Closing a pocket quadcopter's body from above, this part meets the lower half at z 15.2 on a 30.6 mm square (origin on the ground under the centre), clamps one board with its top at z 17.5, holds down another with its top at z 20.3, receives 1.4 mm screws that rise at (±12.1, ±7.1) to z 20.5, and takes a domed panel 19.5 mm square with 1.2 mm pegs at (±7.9, ±7.9), above an aerial wire that circles at radius 6.5 and z 22.9. At (±15.9, ±15.9) it carries the tops of four arms, with hubs 7.8 mm across, tops at z 19.2 and 3.05 mm bores, which swing 116° anticlockwise from the diagonals and must be stopped at both ends and held there by their sprung bump, which reaches 4.43 mm behind the axis. Each arm's beam is 4.1 mm wide at the axis, widens by 3.5° a side, and has a radial stop face 35° clockwise of its centre line. Under each hub the lower half has a lobe with its top at z 13.0, and above it leaves room of 5.0 mm radius round the axis. A charging socket 7.5 mm wide, from z 14.25 to 16.7, opens through the +x wall at y 0; a switch knob, from z 17.75 to 18.65, slides within y ±1.4 in the -x wall. At the front (-y) a camera bezel 8.7 mm wide, with its top at z 15.2, stands out to y -16.4 and needs a lip over it. Make 200,000 a year, and allow for a 10 N lift 14.8 mm out on an arm.

A lifted arm pries at its pivot, so the four pivot caps are moulded in one piece with the shell. The material is injection-moulded ABS with 1.0 mm walls.

Under each cap a 2.9 mm spigot enters the hub with 0.15 mm of play. A half skirt of 3.98 mm radius hangs round the back of the hub, and its two ends are the stops. Two grooves 0.25 mm deep lie 1° past the stops, so the bump pulls the arm against the stop and leaves no slack.

The panel sits in a rebate 19.7 mm square. A 16.5 mm window inside it gives the aerial its height; a closed roof under the panel would touch the wire. Bosses 3.4 mm across with 1.1 mm pilot holes clamp the lower board, and two ribs reach down to the upper one.

CAD program (CadQuery, mm):

```python
"""Upper shell."""

import math
import cadquery as cq

pivot = 15.9                    # x and y of the four fold axes
fold = 116                      # anticlockwise, until the front pod nears the camera lip
corners = {"front right": 225, "front left": 315, "rear left": 45, "rear right": 135}
wall = 1.0
play = 0.1
least_draft = 0.5
body_half = 15.3
seam_z = 15.2
shoulder_z = 18.2
roof_z = 24.5
side_draft = 2
roof_r = 39
shoulder_r, shoulder_end, crease_round = 14, (13.1, 23), 1.5  # the shoulders' arc runs out through the roof, and is blended into it
facet_x, facet_depth = 9.6, 0.3  # the shallow flat on each wall where its beam folds
panel_size = 19.5
panel_corner = 3
panel_proud = 0.4
panel_wall = 1.0
window_size, window_corner = 16.5, 6
peg_at = 7.9
peg_d = 1.2
peg_pad_d = 3.0
peg_pad_z = 20.7
nose_half, nose_y, lip_z = 4.35, -16.4, 16.9
rib = 1.0
clamp_x, clamp_half = 8.4, 2.5  # ribs under the roof that hold the video board on its plug
screw_length = 6
pilot_d = 1.1
clear_d = 1.5
boss_x = 12.1
boss_y = 7.1
boss_d = 3.4
shell_screw_z = 14.5
lobe_r, lobe_z = 5.0, 13.0
cap_r, cap_z, dish_r, dish_z, dish_rise = 4.9, 21.2, 4.05, 20.4, 0.3
barrel_r = 3.9
barrel_wall = 0.8
skirt_r, lead_in = 3.98, 0.3    # bore of the cap's skirt; chamfers that find the arm
spigot_d = 2.9
spigot_core = 1.1
spigot_z = 18.1
bump_flank = 55
bump_round = 0.2
groove_depth, groove_lead = 0.25, 1  # each groove lies so many degrees past its stop, and draws the arm onto it
stop_angle = -35                # the skirt's end and the beam's shoulder meet on a radial face, so that the stop doesn't prise the skirt open
beam_z0, split_z, beam_z1 = lobe_z + play, 16.4, 19.2
beam_root_half = 2.05
beam_flare = 3.5
board_t = 0.8
board_z = 16.7
board_top = board_z + board_t
stack_h = 2.0
video_z = board_top + stack_h
video_top = video_z + board_t
switch_size = (2.6, 6.7, 1.4)
knob_size = (1.3, 0.9)
switch_throw = 1.5
charge_size = (7.5, 5.0, 2.45)
corner_places = {
    name: cq.Location(cq.Vector(0, 0, 0), cq.Vector(0, 0, 1), angle) * cq.Location(cq.Vector(pivot * math.sqrt(2), 0, 0))
    for name, angle in corners.items()
}
boss_places = [cq.Location(cq.Vector(sx * boss_x, sy * boss_y, 0)) for sx in (-1, 1) for sy in (-1, 1)]
peg_places = [cq.Location(cq.Vector(sx * peg_at, sy * peg_at, 0)) for sx in (-1, 1) for sy in (-1, 1)]
cap_under_z = beam_z1 + play
ledge_drop = panel_wall - panel_proud
knob_way = knob_size[0] + switch_throw + 4 * play


def lean(height, angle):
    return height * math.tan(math.radians(angle))


def polar(r, angle):
    return r * math.cos(math.radians(angle)), r * math.sin(math.radians(angle))


def level(z):
    return cq.Workplane("XY", origin=(0, 0, z))


def about_z(body, angle):
    return body.rotate((0, 0, 0), (0, 0, 1), angle)


def copies(body, places):
    """The body repeated at each of the places."""
    return cq.Workplane(obj=cq.Compound.makeCompound([body.val().moved(place) for place in places]))


def turned(profile, start=0, end=360):
    """A body of revolution about Z through (r, z) corners, from one angle to another."""
    body = cq.Workplane("XZ").polyline(profile).close().revolve(end - start, (0, 0, 0), (0, 1, 0))
    return about_z(body, start)


def cone(r0, z0, r1, z1):
    return turned([(0, z0), (r0, z0), (r1, z1), (0, z1)])


def block(x0, x1, y0, y1, z0, z1):
    return cq.Workplane().box(x1 - x0, y1 - y0, z1 - z0, centered=False).translate((x0, y0, z0))


def tapered(x0, x1, y0, y1, z0, z1):
    """A rib or pocket that has the given outline at z0 and narrows toward z1."""
    length, width = abs(x1 - x0), abs(y1 - y0)
    narrowing = 2 * lean(abs(z1 - z0), least_draft)
    return (
        level(z0)
        .center((x0 + x1) / 2, (y0 + y1) / 2)
        .rect(length, width)
        .workplane(offset=z1 - z0)
        .rect(length - narrowing, width - narrowing)
        .loft(ruled=True)
    )


def lofted(outlines):
    """A body with straight flanks through outlines given as (z, corners)."""
    wires = [level(z).polyline(points).close().val() for z, points in outlines]
    return cq.Workplane(obj=cq.Solid.makeLoft(wires, True))


def beam_plan(inset, x0, x1):
    """The beam seen from above; it widens toward the pod."""
    half = [beam_root_half + lean(x, beam_flare) - inset for x in (x0, x1)]
    return [(x0, -half[0]), (x1, -half[1]), (x1, half[1]), (x0, half[0])]


def roof(drop):
    """The sphere of the roof, lowered by drop."""
    return (
        cq.Workplane()
        .sphere(roof_r - drop)
        .rotate((0, 0, 0), (0, 1, 0), 90)
        .translate((0, 0, roof_z - roof_r))
    )


def square_post(size, corner):
    z0, z1 = shoulder_z - 1, roof_z + 2
    return level(z0).rect(size, size).extrude(z1 - z0).edges("|Z").fillet(corner)


def hood(inset):
    """The upper shell's skin, or with an inset the room under it: upright walls, leaning shoulders, domed roof."""
    half = body_half - inset
    shoulder_x, shoulder_top = half - lean(shoulder_z - seam_z, side_draft), shoulder_z - inset / 4
    end_x, end_z = shoulder_end[0] - inset, shoulder_end[1] - inset / 4

    def profile(plane):
        return (
            cq.Workplane(plane)
            .workplane(offset=-(body_half + 1))
            .moveTo(-half, seam_z)
            .lineTo(half, seam_z)
            .lineTo(shoulder_x, shoulder_top)
            .radiusArc((end_x, end_z), -shoulder_r)
            .lineTo(end_x, roof_z + 1)
            .lineTo(-end_x, roof_z + 1)
            .lineTo(-end_x, end_z)
            .radiusArc((-shoulder_x, shoulder_top), -shoulder_r)
            .close()
            .extrude(2 * (body_half + 1))
        )

    body = profile("XZ").intersect(profile("YZ")).intersect(roof(inset))
    return body.faces("%SPHERE").edges().fillet(crease_round - inset)


def beam_relief(more=0.0, z0=lobe_z, z1=cap_under_z + play):
    """Where a folded beam lies against the wall; with more, the backing that keeps the wall's thickness there."""
    plan = beam_plan(-2 * play - more, lobe_r - 2, lobe_r + 1.5 + 2.5 * more)
    return about_z(level(z0).polyline(plan).close().extrude(z1 - z0), fold)


def facet():
    """The shallow flat beside the relief; it runs out upward in the shoulder."""
    face = pivot - body_half + facet_depth
    return about_z(tapered(0, pivot - facet_x + play, -1, face + lean(cap_z - lobe_z, least_draft), cap_z, lobe_z), 135)


def charge_opening():
    half = charge_size[0] / 2 + 2.5 * play
    return block(body_half - 2, body_half + 1, -half, half, board_z - charge_size[2] - 2.5 * play, board_z + 2.5 * play)


def switch_opening():
    half = knob_way / 2 + 1.5 * play
    return tapered(-body_half - 1, -body_half + 2, -half, half, seam_z - 1, board_top + switch_size[2])


def bump_plan(z, crest_r):
    """The detent's bump, or a groove for it, on -x: two like flanks and a round crest."""
    apex = crest_r + bump_round * (1 / math.cos(math.radians(bump_flank)) - 1)
    root = barrel_r - barrel_wall / 2
    half = lean(apex - root, 90 - bump_flank)
    dx, dy = polar(bump_round, bump_flank)
    shoulder = crest_r - bump_round + dx
    return (
        level(z)
        .moveTo(-root, -half)
        .lineTo(-shoulder, -dy)
        .threePointArc((-crest_r, 0), (-shoulder, dy))
        .lineTo(-root, half)
        .close()
        .val()
    )


def cap_mouth():
    """What the beam sweeps under a cap. The skirt's ends stop it open and folded, and are cut back at the foot to find it."""
    reach = lobe_r + 0.2
    steps = [(lobe_z, -2 * lead_in), *[(z, lean(z - split_z, least_draft)) for z in (beam_z0 + 3 * lead_in, cap_under_z)]]
    sweep = turned([(0, lobe_z), (reach, lobe_z), (reach, cap_under_z), (0, cap_under_z)], stop_angle / 2, fold)
    folded = lofted([(z, beam_plan(inset, 0, reach)) for z, inset in steps])
    opened = lofted([(z, [(0, inset), (reach, inset), (reach, barrel_r), (0, barrel_r)]) for z, inset in steps])
    return sweep.union(about_z(folded, fold)).union(about_z(opened, stop_angle))


def pivot_cap():
    """The round housing over a fold pivot: rim, polished dish, half skirt and upper journal."""
    foot_r = skirt_r + lean(cap_under_z - beam_z0, least_draft)
    dish_ball_r = (dish_r**2 + dish_rise**2) / (2 * dish_rise)
    cap = (
        cq.Workplane("XZ")
        .polyline([
            (0, dish_z + dish_rise), (0, cap_under_z), (skirt_r, cap_under_z), (foot_r, beam_z0 + 2 * lead_in),
            (foot_r + lead_in, beam_z0), (cap_r - lead_in / 2, beam_z0), (cap_r, beam_z0 + lead_in),
            (cap_r + play / 2, seam_z), (cap_r - play / 4, cap_z), (dish_r + play / 4, cap_z), (dish_r, dish_z),
        ])
        .radiusArc((0, dish_z + dish_rise), -dish_ball_r)
        .close()
        .revolve(360, (0, 0, 0), (0, 1, 0))
        .faces(">Z").edges("%CIRCLE").fillet(0.2)
        .cut(cap_mouth())
    )
    # Detent grooves and the cored spigot
    groove = cq.Workplane(obj=cq.Solid.makeLoft([
        bump_plan(z, skirt_r + groove_depth + lean(cap_under_z - z, 1.5 * least_draft)) for z in (lobe_z, cap_under_z)
    ]))
    for angle in (-groove_lead, fold + groove_lead):
        cap = cap.cut(about_z(groove, angle))
    r, core = spigot_d / 2, spigot_core / 2
    return cap.union(turned([(core, spigot_z), (r - lead_in, spigot_z), (r, spigot_z + lead_in), (r, cap_under_z + play), (core, cap_under_z + play)]))


def pilot(z0, z1):
    """Blind hole for a tapping screw that comes from below, with its lead-in."""
    return turned([(0, z0), (clear_d / 2, z0), (pilot_d / 2, z0 + 0.2), (pilot_d / 2, z1), (0, z1)])


def make_upper_shell():
    fold_axes = list(corner_places.values())
    # Lip over the camera
    lip = block(-nose_half, nose_half, nose_y, -body_half + wall / 2, seam_z, lip_z).edges(">Z and <Y").fillet(0.3)
    shell = hood(0).union(lip)

    room = (
        hood(wall)
        .cut(copies(beam_relief(wall, seam_z, roof_z), fold_axes))
        .cut(copies(cone(cap_r + play / 2, seam_z, cap_r + 1.5 * play, roof_z), fold_axes))
    )
    # Ledge under the panel, the pads for its pegs' heads, and the screw bosses that clamp the flight board
    ledge = square_post(panel_size + 2 * (play + wall), panel_corner + play + wall).cut(roof(ledge_drop + wall))
    room = (
        room.cut(ledge)
        .cut(copies(cone(peg_pad_d / 2, peg_pad_z, peg_pad_d / 2 + play / 2, roof_z), peg_places))
        .cut(copies(cone(boss_d / 2, board_top, boss_d / 2 + play, roof_z), boss_places))
    )
    for side in (-1, 1):  # ribs that hold the video board down
        room = room.cut(tapered(side * clamp_x, side * (clamp_x + rib + play), -clamp_half, clamp_half, roof_z, video_top))
    shell = shell.cut(room)

    # Rebate, window and peg holes for the panel
    rebate = square_post(panel_size + 2 * play, panel_corner + play).cut(roof(ledge_drop))
    peg_holes = (
        level(shoulder_z)
        .rarray(2 * peg_at, 2 * peg_at, 2, 2)
        .circle(peg_d / 2 + 0.75 * play)
        .extrude(roof_z - shoulder_z)
    )
    shell = (
        shell.cut(rebate)
        .cut(square_post(window_size, window_corner))
        .cut(peg_holes)
        .cut(copies(pilot(board_top, shell_screw_z + screw_length + 0.5), boss_places))
    )

    # The caps are moulded on, so that each arm is carried in a fork between cap and lobe
    well = level(lobe_z).circle(cap_r - 0.3).extrude(roof_z - lobe_z)
    for body in (well, beam_relief(), facet()):
        shell = shell.cut(copies(body, fold_axes))
    shell = shell.union(copies(pivot_cap(), fold_axes))
    return shell.cut(switch_opening()).cut(charge_opening())


result = make_upper_shell()
```
